Job: carry torque from one shaft of a miniature servo to its output, turning freely on a fixed 0.8 mm steel pin. Heights are in millimetres from the 1.75 mm boss it rests on.

- Driver, 4.3 away: 11 teeth, module 0.2, shift +0.45, tip 2.7, height −0.3 to 1.4. You turn at 11/32 of its speed.
- Driven output wheel, 4.3 away on the same axis as the driver: 25 teeth, module 0.25, shift −0.39, tip 6.48, height 1.5 to 3.5. It turns at 10/25 of your speed.
- Both have a 25° pressure angle.
- The driver's own wheel, 6.7 across, ends at −0.3.
- The housing leaves a radius of 3.47 low down and 1.64 above 2.15. A fixed boss closes the top at 4.0.

The output stalls at 20 mN m, which is 8.9 mN m here. Expect damp air, light grease and 300,000 pieces a year.

Two meshes at different heights call for a wheel with a pinion on top, moulded in one piece so that no joint carries the 8.9 mN m. I choose acetal, which keeps its strength in damp air.

The wheel has 32 teeth and a 1.2 face, for 8.9/3.2 = 2.8 N. The pinion has 10 teeth of module 0.25 and must pass 6.5 N to the output. It runs to 3.7, so it covers the output wheel's full 2.0 face with 0.2 to spare. Its 3.04 tip circle clears the narrow part of the housing by 0.12.

A small boss tops it at 3.8, which leaves 0.2 of end float. That is less than the 0.3 between this wheel and the output wheel, so the two cannot rub. The bore is 0.83, giving 0.03 of play on the pin.

Three gates feed the wheel evenly from below. They stand in pockets 0.2 deep, so their stubs never touch a neighbour.

CAD program (CadQuery, mm):

```python
"""Third gear."""

import math
import cadquery as cq

LEAD_IN = 0.12  # at the mouth of the bore
RUN = 0.03  # play of the gears' plain bearings, on the diameter
THIRD_WHEEL = (0.2, 32, -0.45, 6.7, 5.97)
LAST_PINION = (0.25, 10, 0.1, 3.04, 2.25)
PRESSURE_ANGLE, BACKLASH = 25, 0.02
FIRST_FACE, SECOND_FACE, THIRD_FACE, OUTPUT_FACE = 0.5, 0.6, 1.2, 2.0
END_FLOAT, WHEEL_GAP, THRUST_D = 0.2, 0.3, 1.75
FIRST_Z = 9.95  # the wheels' undersides
SECOND_Z = FIRST_Z + FIRST_FACE + WHEEL_GAP
THIRD_Z = SECOND_Z + SECOND_FACE + WHEEL_GAP
OUTPUT_Z = THIRD_Z + THIRD_FACE + WHEEL_GAP
THIRD_TOP = OUTPUT_Z + OUTPUT_FACE + WHEEL_GAP
GATES = 3
GATE_RING_R = 2.15
GATE_POCKET_D = 0.9
GATE_SUNK = 0.2
PIN_D = 0.8


def polar(radius, angle):
    return radius * math.cos(math.radians(angle)), radius * math.sin(math.radians(angle))


def gear_outline(gear, turn=0.0):
    """Involute teeth with a full round at the root, tangent to both flanks; the first points along +X, turned on by that share of a pitch."""
    module, teeth, shift, tip_d, foot_d = gear
    alpha = math.radians(PRESSURE_ANGLE)
    pitch_r = module * teeth / 2
    base_r, tip_r, foot_r = pitch_r * math.cos(alpha), tip_d / 2, foot_d / 2
    thickness = module * (math.pi / 2 + 2 * shift * math.tan(alpha)) - BACKLASH / 2

    def half_angle(r):
        roll = math.acos(min(base_r / r, 1))
        return math.degrees(thickness / (2 * pitch_r) + math.tan(alpha) - alpha - math.tan(roll) + roll)

    step = 360 / teeth
    start_r = max(foot_r, base_r)
    middle_r = (start_r + tip_r) / 2

    outline = cq.Workplane("XY").moveTo(*polar(foot_r, turn * step - half_angle(foot_r)))
    for k in range(teeth):
        axis = (k + turn) * step
        if foot_r < base_r:
            outline = outline.lineTo(*polar(start_r, axis - half_angle(start_r)))
        outline = (
            outline.threePointArc(
                polar(middle_r, axis - half_angle(middle_r)), polar(tip_r, axis - half_angle(tip_r))
            )
            .lineTo(*polar(tip_r, axis + half_angle(tip_r)))
            .threePointArc(
                polar(middle_r, axis + half_angle(middle_r)), polar(start_r, axis + half_angle(start_r))
            )
        )
        if foot_r < base_r:
            outline = outline.lineTo(*polar(foot_r, axis + half_angle(foot_r)))
        outline = outline.tangentArcPoint(polar(foot_r, axis + step - half_angle(foot_r)), relative=False)
    return outline.close()


def gate_places():
    return [polar(GATE_RING_R, 180 + k * 360 / GATES) for k in range(GATES)]


wheel = THIRD_WHEEL
face = THIRD_FACE
pinion = LAST_PINION
turn = 0.5
pinion_top = OUTPUT_Z + OUTPUT_FACE + END_FLOAT - THIRD_Z
height = THIRD_TOP - THIRD_Z
bore = PIN_D

large = gear_outline(wheel).extrude(face)
small = gear_outline(pinion, turn).extrude(pinion_top - face).translate((0, 0, face))
thrust = cq.Workplane("XY").circle(THRUST_D / 2).extrude(height)
pocket = cq.Solid.makeCone(GATE_POCKET_D / 2, GATE_POCKET_D / 2 - GATE_SUNK / 2, GATE_SUNK)
pockets = cq.Workplane("XY").pushPoints(gate_places()).eachpoint(lambda place: pocket.moved(place))

result = (
    large.union(small)
    .union(thrust)
    .cut(cq.Workplane("XY").circle((bore + RUN) / 2).extrude(height))
    .edges(cq.selectors.NearestToPointSelector((0, 0, 0)))
    .chamfer(LEAD_IN)
    .cut(pockets)
)
```
